- Rotating body of a driven wheel, with the last gear stage inside it.
- Datum: the tread's middle plane, outboard positive; room from −35 to +35.
- Pinion: 18 teeth, module 2, 20°, from 9 to 31, its axis 55 mm off the wheel's axis.
- Bearing: four-point, 150 × 176 × 13, from −10.6 to 2.4; its outer ring turns with the hub.
- Shaft seal: 160 × 180 × 10, at the inboard end.
- A rim with a 188 mm bore slides over the outside and is held at the outboard end by six M5 screws on a 171 mm circle. A cover uses six more, halfway between.
- Peak torque 158 N m, when the brake on the motor shaft closes; the motor itself gives 135 N m. Wheel load 4.7 kN, doubled over sills.
- Grease inside, washed floors outside. 50 a year.

The pinion and offset set the internal gear: 18 + 2 × 55/2 = 73 teeth. Cutting it into the hub itself saves a separate ring and its fastening in a wheel with little wall to spare. Peak tooth force, under the brake, is 158/0.073 = 2.16 kN on 22 mm of face. I turn the hub from hollow 42CrMo4 bar, since the middle is empty anyway.

The teeth are shaped with a stock module 2 cutter, since 50 hubs a year won't pay for a broach of this size. The cutter needs room to run out. The bore is 169 mm before the teeth and 154 mm behind them; the tooth roots lie at 151 mm.

From inboard come the 180 mm seal seat, a snap-ring groove and the 176 mm bearing seat, which ends at a shoulder. The seat is finish-turned, as its corner has no relief for a grinding wheel. All three load from one side. The bearing seat is tight because its ring turns with the hub. The wall is thinnest at the seal, about 4 mm, where the rim backs it up. Twelve blind M5 threads sit in the thicker outboard face.

The model, in build123d:

```python
"""Drive hub."""

import math
from build123d import *

UP = (0, 0, 1)
SIDES = (-1, 1)
THREAD_DEPTH = {4: 9, 5: 11, 6: 15, 10: 20}  # of blind holes
DRIVE_W = 70
DRIVE_HUB_D = 188
FINAL_MODULE = 2
RING_TEETH = 73
BACKLASH = 0.1
RING_TIP_D, RING_SPAN = 143, (9, 31)
WHEEL_BEARING, WHEEL_BEARING_AT = (150, 176, 13), -10.6  # bore, outside and width; place of its inboard face
WHEEL_BEARING_END = WHEEL_BEARING_AT + WHEEL_BEARING[2]
WHEEL_SEAL = (160, 180, 10)
HUB_COVER_PCD = 171


def polar(r, degrees):
    return r * math.cos(math.radians(degrees)), r * math.sin(math.radians(degrees))


def circle_of(d, count, start=0):
    return [polar(d / 2, start + 360 * k / count) for k in range(count)]


def outline(points, plane=Plane.XY):
    """A closed sketch through (x, y) or (x, y, corner radius)."""
    corners = [p[:2] for p in points]
    if sum(a[0] * b[1] - a[1] * b[0] for a, b in zip(corners, corners[1:] + corners[:1])) < 0:
        corners.reverse()
    with BuildSketch(plane) as sketch:
        Polygon(*corners, align=None)
        for x, y, radius in (p for p in points if len(p) == 3 and p[2]):
            fillet(sketch.vertices().sort_by_distance((x, y, 0))[0], radius)
    return sketch.sketch


def boss(d, z, at=((0, 0),), plane=Plane.XY, mode=Mode.ADD):
    with BuildSketch(plane.offset(z[0])) as sketch:
        with Locations(*at):
            Circle(d / 2)
    extrude(sketch.sketch, amount=z[1] - z[0], dir=plane.z_dir, mode=mode)


def holes(d, z, at=((0, 0),), plane=Plane.XY):
    boss(d, z, at, plane, Mode.SUBTRACT)


def turned(points, mode=Mode.ADD):
    """Revolves (radius, z) points about z."""
    revolve(outline(points, Plane.XZ), Axis.Z, mode=mode)


PITCH = {3: 0.5, 4: 0.7, 5: 0.8, 6: 1, 8: 1.25, 10: 1.5, 12: 1.75, 16: 2, 20: 2.5}


def blind(d, depth, at, plane):
    """Drilled holes with their points, going in against the plane's normal."""
    for x, y in at:
        mouth = plane.from_local_coords((x, y, 0))
        section = Plane(origin=mouth, x_dir=plane.x_dir, z_dir=-plane.y_dir)
        revolve(outline([(0, 0), (d / 2, 0), (d / 2, -depth), (0, -depth - d / 2 * math.tan(math.radians(31)))], section), Axis(mouth, plane.z_dir), mode=Mode.SUBTRACT)


def tapped(d, at, plane):
    """Blind threads, drilled three pitches deeper."""
    blind(d - PITCH[d], THREAD_DEPTH[d] + 3 * PITCH[d], at, plane)
    holes(d, (-THREAD_DEPTH[d], 0), at, plane)


def flank(module, teeth, root, tip, thinner):
    """(radius, half angle) along an involute flank of 20 degrees."""
    pitch, pressure = module * teeth / 2, math.radians(20)
    base = pitch * math.cos(pressure)
    half = (math.pi * module / 2 - thinner) / (2 * pitch) + math.tan(pressure) - pressure
    first, last = (math.sqrt(max(r * r / base / base - 1, 0)) for r in (root, tip))
    rolls = [math.sqrt(first ** 2 + (last ** 2 - first ** 2) * k / 5) for k in range(6)]
    return [(base * math.hypot(1, roll), math.degrees(half - roll + math.atan(roll))) for roll in rolls]


def gear(module, teeth, z, root=None, tip=None, thinner=BACKLASH, mode=Mode.ADD):
    """Spur teeth, the first one along x."""
    root, tip = root or module * (teeth / 2 - 1.25), tip or module * (teeth / 2 + 1)
    side, edges = flank(module, teeth, root, tip, thinner), []
    foot, crest = side[0][1], side[-1][1]
    for k in range(teeth):
        a, step = 360 * k / teeth, 360 / teeth
        for s in SIDES:
            edges.append(Edge.make_spline([Vector(polar(r, a + s * half)) for r, half in side]))
            if side[0][0] > root + 0.01:
                edges.append(Edge.make_line(polar(root, a + s * foot), polar(side[0][0], a + s * foot)))
        edges.append(Edge.make_three_point_arc(polar(tip, a - crest), polar(tip, a), polar(tip, a + crest)))
        edges.append(Edge.make_three_point_arc(polar(root, a + foot), polar(root, a + step / 2), polar(root, a + step - foot)))
    extrude(Pos(0, 0, z[0]) * Face(Wire.combine(edges, tol=1e-4)[0]), amount=z[1] - z[0], dir=UP, mode=mode)


HUB_COVER_BOLTS = circle_of(HUB_COVER_PCD, 6)
SNAP_GROOVE = (179, 2.65)
RING_ROOT_R, RING_RELIEF_D, HUB_SHOULDER_D = FINAL_MODULE * (RING_TEETH / 2 + 1.25), 154, 169
HUB_SEAT = WHEEL_BEARING[1] - 0.02
HUB_BORE_PROFILE = [(WHEEL_SEAL[1] / 2 + 0.5, -DRIVE_W / 2), (WHEEL_SEAL[1] / 2, 1.5 - DRIVE_W / 2), (WHEEL_SEAL[1] / 2, WHEEL_SEAL[2] - DRIVE_W / 2), (WHEEL_BEARING[1] / 2 + 0.5, WHEEL_SEAL[2] - DRIVE_W / 2),
                    (HUB_SEAT / 2, WHEEL_SEAL[2] + 1 - DRIVE_W / 2), (HUB_SEAT / 2, WHEEL_BEARING_END), (HUB_SHOULDER_D / 2, WHEEL_BEARING_END), (HUB_SHOULDER_D / 2, RING_SPAN[0]),
                    (RING_TIP_D / 2, RING_SPAN[0]), (RING_TIP_D / 2, RING_SPAN[1]), (RING_RELIEF_D / 2, RING_SPAN[1]), (RING_RELIEF_D / 2, DRIVE_W / 2)]
HUB_OUTSIDE = [(DRIVE_HUB_D / 2 - 0.5, DRIVE_W / 2), (DRIVE_HUB_D / 2 - 0.04, DRIVE_W / 2 - 1), (DRIVE_HUB_D / 2 - 0.04, 0.5 - DRIVE_W / 2), (DRIVE_HUB_D / 2 - 0.5, -DRIVE_W / 2)]
RIM_BOLTS = circle_of(HUB_COVER_PCD, 6, 30)

with BuildPart() as hub:
    turned([*HUB_BORE_PROFILE, *HUB_OUTSIDE])
    holes(SNAP_GROOVE[0], (WHEEL_BEARING_AT - SNAP_GROOVE[1], WHEEL_BEARING_AT))
    tapped(5, HUB_COVER_BOLTS + RIM_BOLTS, Plane.XY.offset(DRIVE_W / 2))
    gear(FINAL_MODULE, RING_TEETH, RING_SPAN, RING_TIP_D / 2 - 0.5, RING_ROOT_R, -BACKLASH, Mode.SUBTRACT)

result = hub.part
```
